Each leg of a grinding machine's welded stand is a square steel tube, 76.2 mm outside with a 6.35 mm wall and 9.5 mm outer corner radii. This part closes the tube's lower end and holds an M20 x 2.5 levelling screw upright on the tube's axis; a lock nut tightens against its underside. The machine weighs 790 kg when filled and may rock on two feet, which puts 3.9 kN on one screw. The floor can be wet, and 160 are needed a year.

The plate has to turn a point load on a screw into a load on four tube walls, and give the screw enough thread. Mild steel S235 welds straight to the leg. It is laser cut from 19.05 mm plate, drilled and tapped through, which gives nearly one screw diameter of thread without a welded-in nut.

Taken as a strip across the tube's 63.5 mm opening, less the 20 mm hole, the plate sees 3900 x 63.5/4 = 62 N m. Its section modulus is 56.2 x 19.05²/6 = 3400 mm³, so the stress is 18 MPa. Thread length, not strength, sets the thickness. The outline repeats the tube's 76.2 mm square and its corner radius, so nothing stands proud of the leg. Paint after welding protects it, with the thread masked.

The model, in build123d:

```python
"""Foot plate."""

from build123d import *

HEAVY_T = 19.05
TUBE = 76.2
TUBE_WALL = 6.35
TUBE_R = 1.5 * TUBE_WALL
CUT = Mode.SUBTRACT


def boss(d, z0, z1, at=((0, 0),), mode=Mode.ADD):
    with Locations(*[(x, y, (z0 + z1) / 2) for x, y in at]):
        Cylinder(d / 2, abs(z1 - z0), mode=mode)


def bore(d, z0, z1, at=((0, 0),)):
    boss(d, z0, z1, at, CUT)


with BuildPart() as plate:
    with BuildSketch():
        RectangleRounded(TUBE, TUBE, TUBE_R)
    extrude(amount=HEAVY_T)
    bore(20, 0, HEAVY_T)

result = plate.part
```
